Five air lines, 5 mm outside, run along the forearm to a soft training glove. At the wrist a two-part block must hold them, so that a tug goes into the cuff and not into the fingers. You design the lower half, 20,000 a year.

Datum: the middle of the block, in the plane of the lines' centres; x points to the elbow, y across. The upper half has a rim of 28 × 48 mm with 4 mm corners. Its screws, 2.2 mm thread-forming, stand at x = 6, y = ±17.6 and reach 6.7 mm below the datum. Round each it has a locating bore, 3.8 mm across and 1 mm deep. Its walls and its own rib at x = 6 mirror this half's openings for the lines.

The lines enter at x = 14, 5.4 mm apart. They leave at x = −13.2, 8.3 mm apart, each turned 18° further outward than its inner neighbour. The cuff's soft cloth lies 11 mm below the datum, and the block stays on it for good. Worst load: the pump unit hanging on the lines, 6 N.

This half is a tray, 11 mm deep with 1.6 mm walls, injection moulded in ABS and parted at its rim. Its walls lean 2° so that it draws.

The rear wall and a cross rib at x = 6 have half-round notches of 4.6 mm diameter. Closed on 5 mm lines they squeeze them by 0.4 mm, in two places where the lines run straight. The front wall only guides: its mouths are 5.2 mm at the narrowest and flare with a 15 mm radius. The flare alone is too little: within the 1.6 mm wall it opens the middle mouth only to 5.24 mm and leans 3° at the face, so a line that moves with the hand would still bend over an edge. The outer rim of every mouth is therefore rounded by 0.8 mm, which opens the middle one to 6.8 mm at the face. The upper half mirrors these openings, so its designer is asked for the same 0.8 mm round.

Six 1.8 mm holes in the floor take the stitches to the cuff. Shared evenly, the 6 N load comes to 1 N a hole. It is worst when the unit hangs straight off the cuff from the rear wall: the block then tips over its front edge, 25.7 mm from the pull and 12.7 mm from the three rear holes. These take 6 × 25.7 / 12.7 = 12 N, or 4 N each, which polyester sewing thread still bears.

Two posts hold the screws, each braced by a small rib toward the side wall. Each post ends in a pin 3.6 mm across and 0.8 mm high, which sets the upper half in place before the screws go in.

The part in CadQuery (millimetres):

```python
"""Wrist block base. It is sewn on the cuff, with its open side up."""

import math
import cadquery as cq

TUBE_D = 5
BLOCK_L = 28
BLOCK_BASE_H = 11
BLOCK_W = 48
BLOCK_R = 4
BLOCK_WALL = 1.6
BLOCK_RIB_X = 6
BLOCK_SCREW_Y = 17.6
LINE_PITCH, LINE_SQUEEZE = 5.4, 0.4
FAN_PITCH, FAN, BELL_R = 8.3, 18, 15  # the lines fan out through the front wall, so far and so many degrees apart, in mouths that flare with this radius
MOUTH_ROUND = 0.8  # on the outer rims of the mouths, since the flare alone leaves an edge in so thin a wall
LINES = ("thumb", "index", "middle", "ring", "little")
DRAFT = 0.7
SMALL_SCREW = (2.2, 4.2, 1.8)
PILOT = 0.8


def post(at, z0, z1, d, draft=DRAFT):
    """A round boss or hole, d across at z1 and wider toward z0."""
    high = abs(z1 - z0)
    root = d / 2 + high * math.tan(math.radians(draft))
    return cq.Solid.makeCone(root, d / 2, high, cq.Vector(*at, z0), cq.Vector(0, 0, math.copysign(1, z1 - z0)))


def rib(at, size, z0, z1, draft=DRAFT):
    """A rib that has that size at its top z1, and grows toward its root z0."""
    grow = 2 * abs(z1 - z0) * math.tan(math.radians(draft))
    return (
        cq.Workplane("XY", origin=(*at, z0))
        .rect(size[0] + grow, size[1] + grow)
        .workplane(offset=z1 - z0)
        .rect(*size)
        .loft(ruled=True)
    )


def tub(length, width, radius, z0, z1, draft, edge):
    """A solid with round corners that narrows from its rim at z0 to its rounded end at z1."""
    outline = cq.Sketch().rect(length, width).vertices().fillet(radius)
    return (
        cq.Workplane("XY", origin=(0, 0, z0))
        .placeSketch(outline)
        .extrude(z1 - z0, taper=draft)
        .faces("<Z")
        .edges()
        .fillet(edge)
    )


BLOCK_SCREWS = [(BLOCK_RIB_X, -BLOCK_SCREW_Y), (BLOCK_RIB_X, BLOCK_SCREW_Y)]


def bell_mouth():
    """A way for a line along X, which flares toward both ends."""
    throat = TUBE_D / 2 + 0.1
    end = throat + BELL_R - math.sqrt(BELL_R**2 - TUBE_D**2)
    return (
        cq.Workplane("XZ")
        .moveTo(-TUBE_D, 0)
        .lineTo(TUBE_D, 0)
        .lineTo(TUBE_D, end)
        .threePointArc((0, throat), (-TUBE_D, end))
        .close()
        .revolve(360, (0, 0), (1, 0))
    )


def block_mouth(lane):
    """Where a line passes the front wall, aimed toward its digit."""
    return (
        bell_mouth()
        .rotate((0, 0, 0), (0, 0, 1), -lane * FAN)
        .translate(((BLOCK_WALL - BLOCK_L) / 2, lane * FAN_PITCH, 0))
    )


floor = BLOCK_WALL - BLOCK_BASE_H

# A shell. Its rib and its rear wall grip the lines where they run straight, in notches a little smaller than they are; the front wall only guides them.
base = (
    tub(BLOCK_L, BLOCK_W, BLOCK_R, 0, -BLOCK_BASE_H, 2, 2)
    .cut(tub(BLOCK_L - 2 * BLOCK_WALL, BLOCK_W - 2 * BLOCK_WALL, BLOCK_R - BLOCK_WALL, 0, floor, 2, 0.6))
    .union(rib((BLOCK_RIB_X, 0), (1, 2 * BLOCK_SCREW_Y), (floor - BLOCK_BASE_H) / 2, 0, 0.5))
)
notches = (
    cq.Workplane("YZ")
    .rarray(LINE_PITCH, 1, len(LINES), 1)
    .circle((TUBE_D - LINE_SQUEEZE) / 2)
    .extrude(BLOCK_L)
)
base = base.cut(notches)
for lane in range(-2, 3):
    base = base.cut(block_mouth(lane))
rims = cq.selectors.BoxSelector(
    (-BLOCK_L / 2 - 1, -BLOCK_W / 2, -TUBE_D / 2 - 0.5),
    (0.5 - BLOCK_L / 2, BLOCK_W / 2, -0.1),
)
base = base.edges(rims).fillet(MOUTH_ROUND)  # so that no line bends over an edge

for x, y in BLOCK_SCREWS:
    base = (
        base.union(post((x, y), floor - 0.5, 0, 4.6))
        .union(rib((x, y + math.copysign(3.5, y)), (1, 3.6), floor - 0.5, -1))
        .union(post((x, y), 0, 0.8, 3.6))  # locates the cover
        .cut(post((x, y), 1, floor - 0.4, PILOT * SMALL_SCREW[0] - 0.1, 0.6))
    )

# for the stitches
stitches = (
    cq.Workplane("XY", origin=(-4, 0, -BLOCK_BASE_H))
    .rarray(10, 6, 2, 3)
    .circle(0.9)
    .extrude(1.5 * BLOCK_WALL, both=True)
)

result = base.cut(stitches)
```
